The piston of a gripper pulls and pushes a wedge through one rod.
- Cylinder: 56 mm bore in anodised aluminium, 45.5 mm from floor to cover. Stroke 32 mm, ended by floor and cover.
- Air enters at the wall beside each stop and must reach the piston's face from there.
- The rod runs in a 12 mm bronze bush set in the floor. Directly under the bush it passes its seal, a 12 x 2 mm O-ring. At the lower stop the wedge's top is 48 mm below the floor.
- The wedge carries an M8 stud 15 mm long, whose first 4 mm are an 8.17 mm pilot. The joint is tightened from above, through the open cylinder.
- Pressure to 8 bar. A blocked finger puts 54 N·m of bending on the rod at the bush, 42 mm from the rod's end.
- No steel may rub on the cylinder.
- 600 a year.

Bending settles the material: 54 N·m on an 11.98 mm rod is 320 MPa. I turn piston and rod in one piece from 42CrMo4, so no joint lies at the loaded section. At the lower stop the bush holds the rod's solid part, which is induction hardened. The rod is ground. The threaded end stays softer, so that its thread and pilot bore keep their size.

The rim is 55.6 mm across, 0.2 mm clear of the wall all round. One groove takes an X-ring seal. The other takes a 4 mm wide plastic guide ring, which does the touching.

Stroke and cylinder leave 13.5 mm of height between the stops. A 1 mm boss below and a 1 mm ring above meet them, so a gap stays open for the air. A 42 mm dish takes out about 80 g. In its floor is a broached 6 mm hex socket for tightening. The 8.2 mm plain bore lines up the stud before the M8 thread bites.

The part in CadQuery (millimetres):

```python
"""Piston. The rod's end is z = 0; only BORE_FLOOR and WEDGE_LOWEST are heights above the jaws' finger face."""

import math
import cadquery as cq

BORE, ROD_BORE = 56, 12
G18 = 9.728  # G1/8 to ISO 228
TAPS = {2.5: (0.45, 2.05), 3: (0.5, 2.5), 4: (0.7, 3.3), 5: (0.8, 4.2), 6: (1, 5), 8: (1.25, 6.8), G18: (0.907, 8.8)}
DRILL_POINT = 140
LEAD_ANGLE = 15  # of the lead-in at the rod's end, which enters the bush and the rod seal
BORE_FLOOR = 60
ROOT_R = 0.5
WEDGE_HEIGHT = 10
WEDGE_LOWEST = 2
STUD_THREAD = 8
PILOT_BORE = 8.2
PILOT_BORE_DEPTH = 4.5
PISTON_D, PISTON_THICK, PISTON_EDGE, PISTON_LAND = 55.6, 11.5, 0.4, 1.2
BOSS_D, RING_D, BOSS_HEIGHT = 28, 48, 1  # the stops below and above, which leave a gap for the air
DISH_D, DISH_DEPTH, DISH_R = 42, 7.5, 1
PISTON_GROOVE_D, PISTON_GROOVE_WIDTH = 51.3, 3  # X-ring 50.47 x 2.62, AS568-136
GUIDE_RING_THICK = 1.55
GUIDE_RING_WIDTH = 4
GUIDE_RING_PLAY = 0.06
GUIDE_GROOVE_D, GUIDE_GROOVE_WIDTH = BORE - GUIDE_RING_PLAY - 2 * GUIDE_RING_THICK, GUIDE_RING_WIDTH + 0.1
ROD_D, ROD_LEAD, ROD_ROOT_R, ROD_THREAD_DEPTH = ROD_BORE - 0.02, 1.2, 1, 17
ROD_LENGTH = BORE_FLOOR - WEDGE_LOWEST - WEDGE_HEIGHT
PISTON_TOP = ROD_LENGTH + PISTON_THICK + 2 * BOSS_HEIGHT
DISH_FLOOR = PISTON_TOP - DISH_DEPTH
PISTON_GROOVE_Z = ROD_LENGTH + BOSS_HEIGHT + PISTON_LAND + PISTON_GROOVE_WIDTH / 2
GUIDE_GROOVE_Z = PISTON_GROOVE_Z + PISTON_LAND + (PISTON_GROOVE_WIDTH + GUIDE_GROOVE_WIDTH) / 2
PISTON_GROOVES = [(PISTON_GROOVE_D, PISTON_GROOVE_WIDTH, PISTON_GROOVE_Z), (GUIDE_GROOVE_D, GUIDE_GROOVE_WIDTH, GUIDE_GROOVE_Z)]
SOCKET_AF, SOCKET_PLAY, SOCKET_DEPTH, SOCKET_PILOT_DEPTH, SOCKET_MOUTH = 6, 0.1, 5, 7, 0.7  # 6 mm hex key, ISO 2936


def point_length(d):
    """Height of a drill's point."""
    return d / 2 / math.tan(math.radians(DRILL_POINT / 2))


def drill_depth(thread, thread_depth):
    """A blind tap hole goes three pitches further than its thread."""
    return round(thread_depth + 3 * TAPS[thread][0], 1)


def lead_width(length):
    return length * math.tan(math.radians(LEAD_ANGLE))


rod, boss, ring, dish, rim = (d / 2 for d in (ROD_D, BOSS_D, RING_D, DISH_D, PISTON_D))
low, high = ROD_LENGTH + BOSS_HEIGHT, PISTON_TOP - BOSS_HEIGHT
piston = (
    cq.Workplane("XZ")
    .moveTo(0, 0)
    .lineTo(rod - lead_width(ROD_LEAD), 0)
    .lineTo(rod, ROD_LEAD)
    .lineTo(rod, ROD_LENGTH - ROD_ROOT_R)
    .tangentArcPoint((ROD_ROOT_R, ROD_ROOT_R))
    .lineTo(boss - BOSS_HEIGHT, ROD_LENGTH)
    .lineTo(boss, low)
    .lineTo(rim - PISTON_EDGE, low)
    .lineTo(rim, low + PISTON_EDGE)
    .lineTo(rim, high - PISTON_EDGE)
    .lineTo(rim - PISTON_EDGE, high)
    .lineTo(ring, high)
    .lineTo(ring - BOSS_HEIGHT, PISTON_TOP)
    .lineTo(dish, PISTON_TOP)
    .lineTo(dish, DISH_FLOOR + DISH_R)
    .tangentArcPoint((-DISH_R, -DISH_R))
    .lineTo(0, DISH_FLOOR)
    .close()
    .revolve()
)
for d, width, z in PISTON_GROOVES:
    groove = cq.Workplane("XY", origin=(0, 0, z - width / 2)).circle(BORE / 2).circle(d / 2).extrude(width)
    piston = piston.cut(groove)

# the stud's tapped hole, its thread plain at the major diameter, with the pilot bore at the rod's end
pilot, thread, drill = PILOT_BORE / 2, STUD_THREAD / 2, TAPS[STUD_THREAD][1] / 2
stud_depth = drill_depth(STUD_THREAD, ROD_THREAD_DEPTH)
stud_hole = (
    cq.Workplane("XZ")
    .polyline([
        (0, 0), (pilot + ROOT_R, 0), (pilot, ROOT_R), (pilot, PILOT_BORE_DEPTH), (thread, PILOT_BORE_DEPTH),
        (thread, ROD_THREAD_DEPTH), (drill, ROD_THREAD_DEPTH), (drill, stud_depth),
        (0, stud_depth + point_length(2 * drill)),
    ])
    .close()
    .revolve()
)

# the hex socket in the dish, with its drilled pilot
socket = SOCKET_AF / 2
socket_pilot = (
    cq.Workplane("XZ")
    .polyline([
        (0, DISH_FLOOR), (socket + SOCKET_MOUTH, DISH_FLOOR), (socket, DISH_FLOOR - SOCKET_MOUTH),
        (socket, DISH_FLOOR - SOCKET_PILOT_DEPTH),
        (0, DISH_FLOOR - SOCKET_PILOT_DEPTH - point_length(SOCKET_AF)),
    ])
    .close()
    .revolve()
)
socket_hex = (
    cq.Workplane("XY", origin=(0, 0, DISH_FLOOR))
    .polygon(6, (SOCKET_AF + SOCKET_PLAY) / math.cos(math.radians(30)))
    .extrude(-SOCKET_DEPTH)
)

result = piston.cut(stud_hole).cut(socket_pilot).cut(socket_hex)
```
